Needed: the end piece of a small outrunner motor's rotor, joining magnet ring, shaft and propeller. Measure z from the motor's mounting face toward the propeller, in mm.

The steel ring is 14 outside and 12.6 in the bore, and ends at z 10.0. In it sit twelve arc magnets of 25 degrees, from z 3.2 to 8.2, which must be evenly spaced when they are bonded. The stator is 11 across and its windings end at z 8.9; they are cooled by air passing through the rotor. The shaft has a ground seat 2.02 in diameter and 1.9 long, above a collar whose face is at z 9.4. The propeller's 9 mm hub sits at z 11.4 and is held by two M2 screws 5 apart.

Peak torque is 12 mN m at 50,000 rpm, with 1.8 N of thrust toward the mounting face. 16,000 a year.

At 50,000 rpm everything must run true, so the spigot, recess and shaft hole are turned in one chucking. Aluminium 7075-T6 is light, holds a short M2 thread and doesn't short-circuit the magnets.

The spigot is 12.63 mm, a 0.03 mm press in the ring. The hole is reamed to 2.0 mm for the 2.02 mm seat, and the floor rests on the shaft's collar. Floor to propeller face is 2.0 mm, five turns of thread. Each screw sees only 12 / 5 = 2.4 N from the torque.

Twelve notches of 25.5 degrees are milled into the spigot's end. The teeth left between them, 0.8 mm high, space the magnets without a jig. The recess is 11.4 mm across, 0.2 mm clear of the stator all round.

Six curved slots, 1.5 mm wide, let air through. They lie just outside the 8.2 mm flat that the propeller sits on, so that face stays whole.

CAD program (build123d, mm):

```python
"""Bell cap. Closes the flux ring, spaces the magnets, holds the shaft and carries the propeller."""

from math import cos, radians, sin
from build123d import *

M2 = 2.0
EDGE = 0.1
LEAD_IN = 0.3
STATOR_D = 11.0
STATOR_H = 5.0
STATOR_Z = 3.2
TUBE_END = 8.9
SHIM_T = 0.2
COLLAR_T = 0.3
BELL_D = 14.0
RING_BORE = 12.6
RING_END = 10.0
RING_PRESS = 0.03
MAGNETS, MAGNET_ARC, AIR_GAP = 12, 25, 0.2
TOOTH_H, NOTCH_ARC = 0.8, MAGNET_ARC + 0.5  # teeth on the cap's spigot space the magnets
CAP_BORE, CAP_RIM, CAP_FACE_D, CAP_HOLE, MOTOR_L = STATOR_D + 2 * AIR_GAP, 0.3, 8.2, 2.0, 11.4  # the hole is reamed H7
CAP_SLOTS, CAP_SLOT_R, CAP_SLOT_W, CAP_SLOT_ARC = 6, 4.9, 1.5, 26
SPIGOT_D = RING_BORE + RING_PRESS
COLLAR_Z = TUBE_END + SHIM_T
CAP_FLOOR, CAP_START, SPIGOT_LEAD = COLLAR_Z + COLLAR_T, STATOR_Z + STATOR_H - TOOTH_H, TOOTH_H + LEAD_IN
PROP_SCREWS = 5.0


def polar(radius, angle):
    return radius * cos(radians(angle)), radius * sin(radians(angle))


PROP_HOLES = [(0, -PROP_SCREWS / 2), (0, PROP_SCREWS / 2)]


def turned(profile):
    """A solid of revolution about z from its (radius, z) corners."""
    with BuildPart() as part:
        with BuildSketch(Plane.XZ):
            Polygon(*profile, align=None)
        revolve(axis=Axis.Z)
    return part.part


spigot, hole = SPIGOT_D / 2, CAP_HOLE / 2
with BuildPart() as cap:
    add(turned([(hole, CAP_FLOOR + EDGE), (hole + EDGE, CAP_FLOOR), (CAP_BORE / 2, CAP_FLOOR), (CAP_BORE / 2, CAP_START), (spigot - 2 * EDGE, CAP_START),
                (spigot, CAP_START + SPIGOT_LEAD), (spigot, RING_END), (BELL_D / 2, RING_END), (BELL_D / 2, RING_END + CAP_RIM), (CAP_FACE_D / 2, MOTOR_L), (hole, MOTOR_L)]))
    with BuildSketch(Plane.XY.offset(CAP_START)):
        with PolarLocations(0, MAGNETS, start_angle=MAGNET_ARC / 2):
            Polygon((0, 0), polar(BELL_D / 2, -NOTCH_ARC / 2), polar(BELL_D / 2, NOTCH_ARC / 2), align=None)
    extrude(amount=TOOTH_H, mode=Mode.SUBTRACT)
    with BuildSketch(Plane.XY.offset(CAP_FLOOR)):
        for k in range(CAP_SLOTS):
            with BuildLine(mode=Mode.PRIVATE) as path:
                CenterArc((0, 0), CAP_SLOT_R, k * 360 / CAP_SLOTS - CAP_SLOT_ARC / 2, CAP_SLOT_ARC)
            SlotArc(path.edge(), CAP_SLOT_W)
    extrude(amount=MOTOR_L, mode=Mode.SUBTRACT)
    with Locations(*PROP_HOLES):
        Hole(M2 / 2)

result = cap.part
```
